Finger button of a hand valve; 60,000 a year, two per instrument. Datum: the finger face, with z running inward.
- Travel 10 mm, up to 9 N; pressed by a gloved finger.
- Housing hole: 16.5 mm.
- Stem: brass, knurled 3.0 mm tip from z = 3 to 10, then a 4.5 mm shoulder. The button must stay on it.
- Return spring: 8.4 mm outside, 7.2 mm inside, 21.6 mm long at rest, its far end at z = 24 in a fixed cup on the valve's body. The cup is 10.8 mm outside and starts at z = 22.6; the button must slide over it.
- Housing rib on one side, about 9 to 10 mm off the axis: a slot 6.5 mm wide whose front end is at z = 22.6. It should stop the button's return and keep it from turning.
- Switch on the opposite side: a 4.8 mm roller centred 8.7 mm off the axis, at z = 26.2 or 30.7. The button must push its inner edge out to between 7.7 and 8.2 mm and hold it there.
- Wiped with ethanol.

The button is also the switch's cam and its own end stop, so one ABS moulding does three jobs.

It's a cup 15.6 mm across at the front and 16.0 mm at the back, which is the mould's draft and leaves over 0.2 mm a side in the hole. The face is hollowed to a 35 mm radius so that a finger stays centred.

At 24.2 mm long, it meets the nearer roller after less than 1 mm of press and the further one after about 5 mm. A bevel over the last 2.4 mm lifts the roller, and the side then holds it at about 8.0 mm, inside the switch's window.

A tab 6 mm wide and 1.6 mm thick reaches 10.6 mm from the axis. It runs in the slot with 0.25 mm a side, and its front face meets the slot's end at rest.

Inside, a 6 mm boss with a 2.96 mm hole grips the stem's tip 0.04 mm tight over 7 mm. The spring fits round the boss and bears on the floor at z = 2.4. The cup's wall is about 2 mm, thinning to 0.8 mm at the end of the bevel.

CAD program (build123d, mm):

```python
"""Button."""

from build123d import *

BUTTON_D = 15.6
DISH_R = 35
BUTTON_LONG = 24.2
BUTTON_WALL = 2
BUTTON_FLOOR = 2.4
BUTTON_RAMP = 2.4
TAB_WIDE, TAB_THICK, TAB_R = 6, 1.6, 10.6
TIP_D = 3
TIP_END = 10


def slab(x0, x1, y0, y1, z0, z1):
    return Solid.make_box(abs(x1 - x0), abs(y1 - y0), abs(z1 - z0), Plane((min(x0, x1), min(y0, y1), min(z0, z1))))


def turned(points):
    """A solid of revolution about z from (radius, z) corners."""
    return Solid.revolve(Face(Wire.make_polygon([(r, 0, z) for r, z in points])), 360, Axis.Z)


r, ramp = BUTTON_D / 2, BUTTON_LONG - BUTTON_RAMP
with BuildPart() as button:
    add(turned([(0, -1), (r, -1), (r + 0.22, ramp), (r - 1.1, BUTTON_LONG), (0, BUTTON_LONG)]))  # the bevel lifts the switch's roller
    with Locations(Pos(0, 0, 0.4 - DISH_R) * Rot(90, 0, 0)):
        Cylinder(DISH_R, 20, mode=Mode.SUBTRACT)
    fillet(button.faces().sort_by(Axis.Z)[0].edges(), 0.6)
    add(slab(r - 3, TAB_R, -TAB_WIDE / 2, TAB_WIDE / 2, BUTTON_LONG - TAB_THICK, BUTTON_LONG))
    add(slab(0, TAB_R, -TAB_WIDE / 2, TAB_WIDE / 2, ramp, BUTTON_LONG) & Solid.make_cylinder(r + 0.22, BUTTON_LONG))
    bore, grip = r - BUTTON_WALL, TIP_D / 2 - 0.02  # the stem's tip is knurled
    add(turned([(0, BUTTON_FLOOR), (grip, BUTTON_FLOOR), (grip, TIP_END), (2.9, TIP_END), (3, BUTTON_FLOOR),
                (bore - 0.1, BUTTON_FLOOR), (bore + 0.12, BUTTON_LONG), (0, BUTTON_LONG)]), mode=Mode.SUBTRACT)

result = button.part
```
